- Terminal for three tenants' equipment earth conductors in an outdoor meter cabinet. It joins them to the cabinet's steel back.
- Conductors: 4 to 2/0 AWG, up to about 10.6 mm thick, one to a terminal. They arrive from the left, along the back.
- Each is clamped by an M10 ball-point screw, 20 mm long, driven from the front with 12.4 N m.
- Two M6 studs stand on a bare patch of the back, one above the other, 19 mm apart. They project 14.5 mm; a 1.5 mm washer and a 5.2 mm nut go on each.
- A steel wall stands 14.5 mm to the right of the studs.
- The bar must not turn while the cable screws are tightened.
- 3,000 a year.

Three cables, two studs and one direction of entry suit an L-shaped extrusion: a block for the cables and a flat tang for the studs. I saw it 60 mm long from aluminium 6061-T6, drill and tap it, and tin it against corrosion at the joints.

The block is 18 mm wide and 28 mm high. Three 11 mm bores take the largest conductor, with a 1 mm lead-in on the left for its strands. At 19 mm pitch 8 mm of metal remains between them. Above each bore is 10.5 mm of M10 thread, seven turns.

The tang is 5 mm thick. With washer and nut that makes 11.7 mm, so the studs still show 2.8 mm. It extends 17 mm from the block, and a 14 mm washer sits on it 2 mm clear of the block. Its end stays 6.5 mm from the steel wall.

Both studs together stop the bar from turning: 12.4 N m over 19 mm puts about 650 N on each.

The model, in build123d:

```python
"""Ground bar, drawn lying on its back: X to the right, Y up, Z to the front; the cabinet's back is z = 0."""

from itertools import pairwise
from build123d import *

CLEAR = {4: 4.5, 5: 5.5, 6: 6.6, 8: 9, 10: 10.5}
BUS_T = 5
LUG_CORNER, LUG_MOUTH = 0.8, 1  # radius of the extrusions, lead-in for the cables
GROUND_L = 60
GROUND_W = 18
GROUND_H = 28
GROUND_TANG = BUS_T
GROUND_TOE = 26
GROUND_BORE, GROUND_BORE_Z, GROUND_SCREW, GROUND_PITCH = 11, 12, 10, 19  # UL 486: 4 to 2/0 AWG
GROUND_WAYS = [k * GROUND_PITCH for k in (-1, 0, 1)]
GROUND_STUDS = [(GROUND_W, -GROUND_PITCH / 2), (GROUND_W, GROUND_PITCH / 2)]
UP = (Align.CENTER, Align.CENTER, Align.MIN)
CUT = Mode.SUBTRACT


def discs(spots, d):
    with BuildSketch() as shape:
        with Locations(*spots):
            Circle(d / 2)
    return shape.sketch


def outline(*points):
    """A polygon that faces +Z whichever way its points run."""
    area = sum(a[0] * b[1] - b[0] * a[1] for a, b in pairwise([*points, points[0]]))
    with BuildSketch() as shape:
        Polygon(*(points if area > 0 else reversed(points)), align=None)
    return shape.sketch


def along_x(sketch, x0, x1, mode=Mode.ADD):
    """Extrudes a sketch drawn in (y, z)."""
    extrude(Plane.YZ.offset(x0) * sketch, amount=x1 - x0, dir=(1, 0, 0), mode=mode)


def along_y(sketch, y0, y1, mode=Mode.ADD):
    """Extrudes a sketch drawn in (x, z)."""
    extrude(Plane.XZ.offset(-y0) * sketch, amount=y1 - y0, dir=(0, 1, 0), mode=mode)


def along_z(sketch, z0, z1, mode=Mode.ADD, draft=0):
    """Extrudes a sketch drawn in (x, y); with draft it narrows from z0 to z1."""
    faces = [face if z1 > z0 else -face for face in (Plane.XY.offset(z0) * sketch).faces()]
    extrude(faces, amount=abs(z1 - z0), taper=draft, mode=mode)


def lug_section(toe, face, heel, height, tang):
    """An extruded L: the tang runs from toe to face, the block from face to heel."""
    with BuildSketch() as section:
        add(outline((toe, 0), (heel, 0), (heel, height), (face, height), (face, tang), (toe, tang)))
        fillet(section.vertices(), LUG_CORNER)
    return section.sketch


def cable_mouth(plane, bore):
    """Lead-in of a cable's bore; the plane lies on the mouth and faces inward."""
    with Locations(plane):
        Cone(bore / 2 + LUG_MOUTH, bore / 2, LUG_MOUTH, align=UP, mode=CUT)


half = GROUND_W / 2
with BuildPart() as bar:
    along_y(lug_section(GROUND_TOE, half, -half, GROUND_H, GROUND_TANG), -GROUND_L / 2, GROUND_L / 2)
    along_x(discs([(y, GROUND_BORE_Z) for y in GROUND_WAYS], GROUND_BORE), -half, half, CUT)
    for y in GROUND_WAYS:
        cable_mouth(Plane((-half, y, GROUND_BORE_Z), z_dir=(1, 0, 0)), GROUND_BORE)
    along_z(discs([(0, y) for y in GROUND_WAYS], GROUND_SCREW), GROUND_BORE_Z, GROUND_H, CUT)
    along_z(discs(GROUND_STUDS, CLEAR[6]), 0, GROUND_TANG, CUT)

result = bar.part
```
